A torch hangs off the left of a welding carriage and pulls it over with 3.7 N m. Please balance at least 3 N m of that from the right, where the weight's axis stands 170 mm from the tipping line.

With the datum at the centre of its bottom face, z up: it stands on a 6 mm steel bracket, 56 mm wide, whose 9 mm hole lets an M8 screw reach 14 mm up the axis. The bracket's screw heads come within 46 mm of the axis on the carriage side. A switch's lever swings down to z 72 above it. It's in plain view, in a damp and dusty shop. 300 a year.

Three newton metres at 170 mm means at least 1.8 kg. In the room between bracket and switch, steel is dense enough, and a plain cylinder from bar is the least work.

I take 70 mm bar, cut to 69 mm. That is 0.257 litres after the slot, or 2.0 kg, which gives 19.7 N × 0.17 = 3.35 N m. It stays 3 mm under the switch's lever and 11 mm from the screw heads.

The steel is 11SMnPb30, because it turns quickly and strength doesn't matter here; zinc plating keeps the rust off. Both rims are chamfered 1 mm. The M8 thread is 16 mm deep, so the screw can't bottom before it clamps. A slot 12 mm wide and 10 deep crosses the top.

The model, in CadQuery:

```python
"""Counterweight."""

import math
import cadquery as cq

WEIGHT_D = 70
WEIGHT_H = 69
WEIGHT_THREAD, WEIGHT_THREAD_L = 8, 16
WEIGHT_SLOT_W = 12
WEIGHT_SLOT_DEPTH = 10
PITCH = {3: 0.5, 4: 0.7, 5: 0.8, 6: 1, 8: 1.25, 10: 1.5, 12: 1.75}
TAP_DRILL = {3: 2.5, 4: 3.3, 5: 4.2, 6: 5, 8: 6.8, 10: 8.5, 12: 10.2}
DRILL_POINT = 140


def tan(degrees):
    return math.tan(math.radians(degrees))


def tapped_hole(d, depth):
    drill_r = TAP_DRILL[d] / 2
    drill_depth = depth + 3 * PITCH[d]
    return (
        cq.Workplane("XZ")
        .polyline([
            (0, 0),
            (d / 2, 0),
            (d / 2, depth),
            (drill_r, depth),
            (drill_r, drill_depth),
            (0, drill_depth + drill_r / tan(DRILL_POINT / 2)),
        ])
        .close()
        .revolve(360, (0, 0), (0, 1))
    )


def make_counterweight():
    """Balances the torch, which hangs on the other side."""
    return (
        cq.Workplane("XY")
        .circle(WEIGHT_D / 2)
        .extrude(WEIGHT_H)
        .edges("%CIRCLE")
        .chamfer(1)
        .faces(">Z")
        .workplane(origin=(0, 0, WEIGHT_H))
        .rect(WEIGHT_D + 2, WEIGHT_SLOT_W)
        .cutBlind(-WEIGHT_SLOT_DEPTH)
        .cut(tapped_hole(WEIGHT_THREAD, WEIGHT_THREAD_L))
    )


result = make_counterweight()
```
